- Job: closes the drive end of an 80 mm servo motor, carries its front bearing and bolts it to the machine.
- Datum: mounting face z = 0, z rearward, shaft on the axis.
- Machine: 80 mm square face, 70 h7 pilot 3 mm high, four M6 screws on a 90 mm circle at 45°, with 10 mm heads behind the flange.
- Bearing: 47 mm outside, z = 4.5 to 18.5. A retainer draws it forward from behind by three M3 threads on a 59 mm circle. Their screws go in from the front, each with a soft aluminium sealing washer, 6 mm outside and 0.5 mm thick, under its head.
- Shaft: 20 mm. Lip seal 30 mm outside, z = -2 to 2.5. A circlip with lugs to 27 mm turns at z = 3.3 to 4.5.
- Housing: front face at z = 11, bore 74 mm, four M4 threads at 42 mm radius, the first at 57°.
- Load: 555 N radial, 210 N outward or 90 N inward, 7.2 Nm.
- IP67, about 100 °C.
- 20,000 a year.

Bearing, seal, pilot and three sets of screws meet in one short piece. At 20,000 a year, die casting in A380 forms the lugs and pockets, and turning finishes the faces, pilot and seats.

The ears are 8 mm thick. Behind them the body is grooved to about 39.5 mm radius, so an M6 head reaching in to 40 mm clears it. Notches 4.5 mm deep sink the 4 mm heads of the M4 housing screws below the mounting face.

The bearing boss ends at z = 18.3, 0.2 mm short of the bearing, so the retainer presses the outer ring and not the boss. A 28.4 mm bore behind the seal clears the circlip's lugs. Pockets between the three screw lugs leave 3.5 mm of front wall and avoid a thick casting. The M3 holes run from the front into the motor, so each starts in a flat 6.4 mm sink, where the sealing washer shuts it.

A 4.5 mm spigot enters the housing with 0.04 mm of play. Its groove squeezes a 1.5 mm O-ring by 20%.

CAD program (FreeCAD, mm):

```python
"""Flange."""

import math

import FreeCAD as App
import Part
from FreeCAD import Vector

FRAME = 80
FLAT_W, FLAT_R, WAIST_D, WAIST_FILLET = 52, 2.5, 79, 1
TIE_R, TIE_ANGLE, SPARE_ANGLE = 42, 57, 33  # end screws, in one corner of each flat
CLEAR = {2: 2.4, 2.5: 2.9, 3: 3.4, 4: 4.5}  # clearance holes
LEAD = 0.5  # lead-in chamfers
STOCK = 0.5  # on die-cast faces that are machined
SPIGOT_L, SPIGOT_PLAY = 4.5, 0.04
GROOVE_W = 2.1
GROOVE_DEPTH = 1.2
EAR_T, EAR_R, FLANGE_T, FLANGE_DRAFT = 8, 8, 11, 1.7
PILOT_D, PILOT_H, DISH_D, DISH_AT = 70, 3, 65, -2
MOUNT_PCD, MOUNT_D, MOUNT_CHAMFER = 90, 6.6, 0.4
NOTCH_W, NOTCH_DEPTH = 8.6, 4.5
SEAL = (20, 30, 4.5)
SEAL_STOP_D, RELIEF_D, RELIEF_AT = 28.4, 41, 3.5  # the stop's bore clears the lugs of a DIN 471 circlip
FRONT_BEARING, FRONT_BEARING_AT = (20, 28.6, 47, 14), 4.5  # 6204: bore, inner ring, outside, width
FRONT_BOSS_D, LUG_D, KIDNEY_D, KIDNEY_FLOOR, CORING_R, CORING_ANGLES = 53, 7, 68.8, 1.5, 39.6, (22, 68)
RETAINER_R, RETAINER_SINK_D, RETAINER_SEAT_AT = 29.5, 6.4, 2
RETAINER_NIP = 0.2
RETAINER_AT = FRONT_BEARING_AT + FRONT_BEARING[3]
FRONT_BORE = 74
FRONT_SEAT = FRONT_BEARING[2] + 0.01
ORIGIN, Z = Vector(0, 0, 0), Vector(0, 0, 1)


def polar(radius, angle):
    return radius * math.cos(math.radians(angle)), radius * math.sin(math.radians(angle))


def bolt_circle(radius, count, start):
    return [polar(radius, start + 360 * k / count) for k in range(count)]


def outline(circles, z, inset=0):
    """A wire that runs counterclockwise, like a belt, round (x, y, radius) circles.

    Circles of negative radius lie outside the belt and make hollow corners.
    """
    circles = [(x, y, r - inset) for x, y, r in circles]
    normals = []
    for (x1, y1, r1), (x2, y2, r2) in zip(circles, circles[1:] + circles[:1]):
        ratio = (r1 - r2) / math.hypot(x2 - x1, y2 - y1)
        if abs(ratio) > 1 - 1e-9:  # the circles touch
            ratio = round(ratio)
        normals.append(math.atan2(y2 - y1, x2 - x1) - math.acos(ratio))
    arcs = []
    for k, (x, y, r) in enumerate(circles):
        start, end = normals[k - 1], normals[k]
        if r > 0:
            sweep = (end - start) % (2 * math.pi)
        else:
            sweep = -((start - end) % (2 * math.pi))
        arcs.append([Vector(x + r * math.cos(a), y + r * math.sin(a), z) for a in (start, start + sweep / 2, start + sweep)])
    edges = []
    for arc, following in zip(arcs, arcs[1:] + arcs[:1]):
        edges.append(Part.Arc(*arc).toShape())
        if arc[2].distanceToPoint(following[0]) > 1e-6:
            edges.append(Part.LineSegment(arc[2], following[0]).toShape())
    return Part.Wire(edges)


def tapered(circles, z, depth, draft):
    """A solid on an outline at z that narrows towards z + depth."""
    inset = abs(depth) * math.tan(math.radians(draft))
    return Part.makeLoft([outline(circles, z), outline(circles, z + depth, inset)], True, True)


def half_section(points):
    """A face through (radius, z) or (radius, z, corner radius) points, to be revolved about z."""
    corners = [Vector(p[0], 0, p[1]) for p in points]
    edges, ends = [], []
    for k, p in enumerate(points):
        corner = corners[k]
        if len(p) == 2:
            ends.append((corner, corner))
            continue
        back = (corners[k - 1] - corner).normalize()
        ahead = (corners[(k + 1) % len(corners)] - corner).normalize()
        half = back.getAngle(ahead) / 2
        reach = p[2] / math.tan(half)
        start, end = corner + back * reach, corner + ahead * reach
        middle = corner + (back + ahead).normalize() * (p[2] / math.sin(half) - p[2])
        edges.append((k, Part.Arc(start, middle, end).toShape()))
        ends.append((start, end))
    arcs = dict(edges)
    loop = []
    for k in range(len(points)):
        if k in arcs:
            loop.append(arcs[k])
        loop.append(Part.LineSegment(ends[k][1], ends[(k + 1) % len(points)][0]).toShape())
    return Part.Face(Part.Wire(loop))


def pins(diameter, places, z, depth, draft=0):
    """Round solids from z to z + depth, which narrow by the draft."""
    root, tip = diameter / 2, diameter / 2 - abs(depth) * math.tan(math.radians(draft))
    way = Vector(0, 0, math.copysign(1, depth))
    if draft:
        return [Part.makeCone(root, tip, abs(depth), Vector(x, y, z), way) for x, y in places]
    return [Part.makeCylinder(root, abs(depth), Vector(x, y, z), way) for x, y in places]


def frame_section():
    flat, corner = FLAT_W / 2, FRAME / 2 - FLAT_R
    waist_y = flat + WAIST_FILLET
    waist_x = math.sqrt((WAIST_D / 2 + WAIST_FILLET) ** 2 - waist_y ** 2)
    quarter = [
        (corner, flat - FLAT_R, FLAT_R),
        (waist_x, waist_y, -WAIST_FILLET),
        (0, 0, WAIST_D / 2),
        (waist_y, waist_x, -WAIST_FILLET),
        (flat - FLAT_R, corner, FLAT_R),
    ]
    circles = []
    for _ in range(4):
        circles += quarter
        quarter = [(-y, x, r) for x, y, r in quarter]
    return circles


def die_core(cores, tip, radius=0.6):
    """What cores of the die leave free: tapered, and rounded at their tips."""
    return [core.makeFillet(radius, [e for e in core.Edges if abs(e.CenterOfMass.z - tip) < 0.01]) for core in cores]


def spigot(bore, root, way, width=GROOVE_W, depth=GROOVE_DEPTH):
    """(radius, z) along a spigot with its O-ring groove, from the tip to the root."""
    r, near, far = (bore - SPIGOT_PLAY) / 2, root + way * (SPIGOT_L - width) / 2, root + way * (SPIGOT_L + width) / 2
    tip, floor = root + way * SPIGOT_L, bore / 2 - depth
    return [(r - LEAD, tip), (r, tip - way * LEAD), (r, far), (floor, far), (floor, near), (r, near), (r, root)]


TIES = bolt_circle(TIE_R, 4, TIE_ANGLE)
SPARES = bolt_circle(TIE_R, 4, SPARE_ANGLE)
MOUNTS = bolt_circle(MOUNT_PCD / 2, 4, 45)
RETAINER_SCREWS = bolt_circle(RETAINER_R, 3, 90)
OUTSIDE = FRAME  # a radius beyond every piece
FLANGE_FACE = [(DISH_D / 2 - 1, -PILOT_H), (PILOT_D / 2 - LEAD, -PILOT_H), (PILOT_D / 2, LEAD - PILOT_H), (PILOT_D / 2, 0)]
FLANGE_SEAL_SEAT = [(SEAL[1] / 2 + LEAD, DISH_AT), (SEAL[1] / 2, DISH_AT + LEAD), (SEAL[1] / 2, DISH_AT + SEAL[2]), (SEAL_STOP_D / 2, DISH_AT + SEAL[2]), (SEAL_STOP_D / 2, RELIEF_AT)]
FLANGE_BOSS_END = RETAINER_AT - RETAINER_NIP
FLANGE_BEARING_SEAT = [(FRONT_SEAT / 2 + LEAD, FLANGE_BOSS_END), (FRONT_SEAT / 2, FLANGE_BOSS_END - LEAD), (FRONT_SEAT / 2, FRONT_BEARING_AT), (RELIEF_D / 2, FRONT_BEARING_AT), (RELIEF_D / 2, RELIEF_AT)]
FLANGE_SPIGOT = spigot(FRONT_BORE, FLANGE_T, 1)


def boss_section():
    """The bearing boss with its lugs."""
    boss, lug, fillet = FRONT_BOSS_D / 2, LUG_D / 2, 1.2
    r = boss + fillet
    aside = math.degrees(math.acos((r ** 2 + RETAINER_R ** 2 - (lug + fillet) ** 2) / (2 * r * RETAINER_R)))
    circles = []
    for angle in (90, 210, 330):
        circles += [
            (*polar(r, angle - aside), -fillet),
            (*polar(RETAINER_R, angle), lug),
            (*polar(r, angle + aside), -fillet),
            (0, 0, boss),
        ]
    return circles


def kidney_section():
    """The hollow between the ribs at 90 and 210 degrees."""
    inner, outer, fillet = FRONT_BOSS_D / 2, KIDNEY_D / 2, 1.5
    # Each rib narrows from 5.6 to 1.9 either side, from 5 inside the screw to 6 outside it
    normal = math.atan2(6 + 5, 5.6 - 1.9)
    side = (RETAINER_R - 5) * math.cos(normal) + 5.6 * math.sin(normal)
    r_in, r_out = inner + fillet, outer - fillet
    a_in = math.degrees(normal - math.acos((side + fillet) / r_in))
    a_out = math.degrees(normal - math.acos((side + fillet) / r_out))
    return [
        (*polar(r_out, 90 + a_out), fillet),
        (0, 0, outer),
        (*polar(r_out, 210 - a_out), fillet),
        (*polar(r_in, 210 - a_in), fillet),
        (0, 0, -inner),
        (*polar(r_in, 90 + a_in), fillet),
    ]


def flange_casting():
    """The flange as it leaves the die, which parts at the back of the ears."""
    rim, top = FLANGE_T + SPIGOT_L, FLANGE_BOSS_END + STOCK
    c = FRAME / 2 - EAR_R
    ears = tapered([(c, c, EAR_R), (-c, c, EAR_R), (-c, -c, EAR_R), (c, -c, EAR_R)], EAR_T, -EAR_T - STOCK, FLANGE_DRAFT)
    frame = tapered(frame_section(), EAR_T, FLANGE_T + STOCK - EAR_T, 2.6)
    pilot, hub = PILOT_D / 2 + STOCK, FRONT_BORE / 2 + STOCK
    middle = half_section([(0, DISH_AT), (DISH_D / 2, DISH_AT, 0.5), (DISH_D / 2 + 0.4, -PILOT_H - STOCK), (pilot - 0.2, -PILOT_H - STOCK), (pilot, -STOCK), (pilot, FLANGE_T), (hub + 0.1, FLANGE_T), (hub - 0.15, rim), (0, rim)]).revolve(ORIGIN, Z, 360)
    # Bearing boss with three lugs for the retainer, cored out between them
    boss = tapered(boss_section(), rim, top - rim, 3)
    casting = ears.fuse(frame).fuse(middle).fuse(boss).removeSplitter()
    kidney = die_core([tapered(kidney_section(), rim, KIDNEY_FLOOR - rim, 2.6)], KIDNEY_FLOOR, 0.8)[0]
    casting = casting.cut([kidney.rotated(ORIGIN, Z, 120 * k) for k in range(3)])
    seat, seal, stop = FRONT_BEARING[2] / 2 - STOCK, SEAL[1] / 2 - STOCK, SEAL_STOP_D / 2 - STOCK
    casting = casting.cut(half_section([(0, top), (seat + 0.2, top), (seat - 0.5, FRONT_BEARING_AT + STOCK, 0.8), (RELIEF_D / 2 - 0.3, FRONT_BEARING_AT + STOCK), (RELIEF_D / 2 - 0.5, RELIEF_AT + STOCK, 0.5), (stop - 0.2, RELIEF_AT + STOCK),
                                        (stop, DISH_AT + SEAL[2] - STOCK), (seal - 0.2, DISH_AT + SEAL[2] - STOCK, 0.5), (seal + 0.2, DISH_AT), (0, DISH_AT)]).revolve(ORIGIN, Z, 360))
    # Notches for the heads of the end screws, sinks for those of the retainer screws
    x, y = TIES[0]
    slot = [(x, y, NOTCH_W / 2), (x, y + 2 * NOTCH_W, NOTCH_W / 2)]
    notch = die_core([tapered(slot, -STOCK, NOTCH_DEPTH + STOCK, 4.3)], NOTCH_DEPTH, 0.5)[0]
    casting = casting.cut([notch.rotated(ORIGIN, Z, 90 * k) for k in range(4)])
    sink_end = RETAINER_SEAT_AT - STOCK
    casting = casting.cut(die_core(pins(RETAINER_SINK_D - 0.6, RETAINER_SCREWS, DISH_AT, sink_end - DISH_AT, 6.5), sink_end))
    # Cored holes
    back = FLANGE_T + STOCK
    casting = casting.cut(pins(MOUNT_D - 0.6, MOUNTS, -STOCK, EAR_T + STOCK, 3.3))
    casting = casting.cut(pins(CLEAR[4] - 0.5, TIES, back, NOTCH_DEPTH - back, 3.6))
    casting = casting.cut(die_core(pins(CLEAR[4], SPARES, back, -EAR_T - STOCK, 3.3), back - EAR_T - STOCK))
    corings = [p for angle in CORING_ANGLES for p in bolt_circle(CORING_R, 4, angle)]
    casting = casting.cut(die_core(pins(3.4, corings, back, -EAR_T, 3.2), back - EAR_T))
    casting = casting.cut(die_core(pins(4.2, RETAINER_SCREWS, top, -12, 2.8), top - 12))
    return casting


flange = flange_casting()
flange = flange.cut(half_section([*FLANGE_FACE, (OUTSIDE, 0), (OUTSIDE, -10), (FLANGE_FACE[0][0], -10)]).revolve(ORIGIN, Z, 360))
flange = flange.cut(half_section([(0, -10), (FLANGE_SEAL_SEAT[0][0], -10), *FLANGE_SEAL_SEAT, *FLANGE_BEARING_SEAT[::-1], (FLANGE_SPIGOT[0][0], FLANGE_BOSS_END), *FLANGE_SPIGOT, (OUTSIDE, FLANGE_T), (OUTSIDE, 30), (0, 30)]).revolve(ORIGIN, Z, 360))
for diameter, places in ((MOUNT_D, MOUNTS), (CLEAR[4], TIES), (CLEAR[3], RETAINER_SCREWS)):
    flange = flange.cut(pins(diameter, places, 0, RETAINER_AT))
flange = flange.cut(pins(RETAINER_SINK_D, RETAINER_SCREWS, RETAINER_SEAT_AT, -RETAINER_SEAT_AT - PILOT_H))
flange = flange.cut(pins(MOUNT_D + 2 * MOUNT_CHAMFER, MOUNTS, 0, 2 * MOUNT_CHAMFER, 45))

result = flange.removeSplitter()
Part.show(result)
```
